The top of our streamlined aluminium mast is closed by a flat cap that must come off for the aerials. We need the piece inside the mast's head that the cap screws into.

x runs aft from the mast's nose. The skins are 4 mm thick; outside they measure 1,830 mm long, 680 wide at x 824 and 32 at the tail. The cap is 10 mm thick and bears on their top edge. Its seal, squeezed to 2.5 mm, lies on your part. Eighteen countersunk M6 x 20 screws, nine a side from x 50 to 1,730, stand about 15 mm inside the skin.

Aerials must lift out past it: a panel of 580 x 480 at x 780, and two discs of 140 with 210 mm cross feet at x 230 and 1,530.

Wind, spray and the odd breaking sea. Four a year.

The screws need threads right beside a 4 mm skin that is too thin to tap on edge. A flat ring welded inside the skin gives them that, and it also holds the mast's open end in shape. I cut it from 10 mm 5052-H32, the same family as the skins, so it welds to them without trouble.

After the cap and the seal, a 20 mm screw has 7.5 mm left, and 10 mm of plate takes all of it. The ring's top lies 2.5 mm below the skins' edge, so the cap lands on metal and the seal cannot be crushed.

It is about 30 mm wide, with the screws on its middle line, and leaves the inside open for the aerials. Behind x 1,750 I leave the tail solid, since only a slot about 40 mm wide would remain there.

The part in CadQuery (millimetres):

```python
"""Cap rim. x runs aft, with the mast's nose at x = 6550; z runs up, with the skins' top edge at z = 6140."""

import math
import cadquery as cq

LENGTH = 15750
FIT = 0.15  # root gap of a weld, once the plate is trimmed and dogged down
SEATED = 2.5
MAST_FOOT, MAST_TOP = 3950, 6140
MAST = ([(MAST_FOOT, 6550, 8650, 380), (MAST_TOP, 6550, 8380, 340)], 0.45, 16, 4)


def fair(rows, x):
    """The row at x, on straight lines between the two rows."""
    a, b = rows
    t = (x - a[0]) / (b[0] - a[0])
    return [u + (v - u) * t for u, v in zip(a, b)]


def steps(a, b, count):
    return [a + (b - a) * k / (count - 1) for k in range(count)]


def on_curve(poles, axis, value):
    """The other coordinate of a cubic curve where coordinate `axis` has that value."""
    at = lambda t, i: (1 - t) ** 3 * poles[0][i] + 3 * t * (1 - t) * ((1 - t) * poles[1][i] + t * poles[2][i]) + t ** 3 * poles[3][i]
    low, high, rising = 0.0, 1.0, poles[3][axis] > poles[0][axis]
    for _ in range(40):
        t = (low + high) / 2
        low, high = (t, high) if (at(t, axis) < value) == rising else (low, t)
    return at(t, 1 - axis)


def foil(shape, at, inset=0):
    """Poles of the nose and tail curves of a streamlined body's half section."""
    rows, crest, edge, _ = shape
    _, nose, tail, half = fair(rows, at)
    top = nose + (crest * (tail - nose) if crest else half)
    run = tail - top
    slope = (0.45 * half - edge) / (0.25 * run)
    wide, sunk = half - inset, inset * math.hypot(1, slope)
    back = max(inset, (sunk - edge + 1) / slope) if inset else 0
    return ([(nose + inset, 0), (nose + inset, 0.55 * wide), (top - 0.55 * (top - nose - inset), wide), (top, wide)],
            [(top, wide), (top + 0.4 * run, wide), (tail - 0.25 * run - back / 2, 0.45 * half - sunk + slope * back / 2), (tail - back, edge + slope * back - sunk)])


def foil_face(shape, at, inset=0):
    """A streamlined body's whole section."""
    fore, aft = foil(shape, at, inset)
    port, starboard = (
        [cq.Edge.makeBezier([cq.Vector(x, hand * y, 0) for x, y in poles]) for poles in (fore, aft)]
        for hand in HANDS
    )
    x, y = aft[-1]
    end = cq.Edge.makeLine(cq.Vector(x, -y, 0), cq.Vector(x, y, 0))
    return cq.Sketch().face(cq.Wire.assembleEdges([*port, end, *reversed(starboard)])).clean()


HANDS = (-1, 1)  # port, starboard

RIM, RIM_WIDE, RIM_TOP = 10, 30, MAST_TOP - SEATED  # the cap is screwed down until it bears on the skins
RIM_LINE = foil(MAST, MAST_TOP, MAST[3] + RIM_WIDE / 2)
RIM_SCREWS = [(x, hand * on_curve(RIM_LINE[x > RIM_LINE[0][-1][0]], 0, x)) for x in steps(6600, 8280, 9) for hand in HANDS]
top = RIM_TOP
thick = RIM
gap = FIT
hole = 6

opening = (
    cq.Workplane("XY", origin=(0, 0, top))
    .placeSketch(foil_face(MAST, RIM_TOP, MAST[3] + RIM_WIDE))
    .extrude(-thick)
    .cut(
        cq.Workplane("XY", origin=(8300, 0, top))
        .box(LENGTH - 8300, 1000, 4 * thick, centered=(False, True, True))
    )
)

result = (
    cq.Workplane("XY", origin=(0, 0, top))
    .placeSketch(foil_face(MAST, RIM_TOP, MAST[3] + gap))
    .extrude(-thick)
    .cut(opening)
    .pushPoints(RIM_SCREWS)
    .hole(hole)
)
```
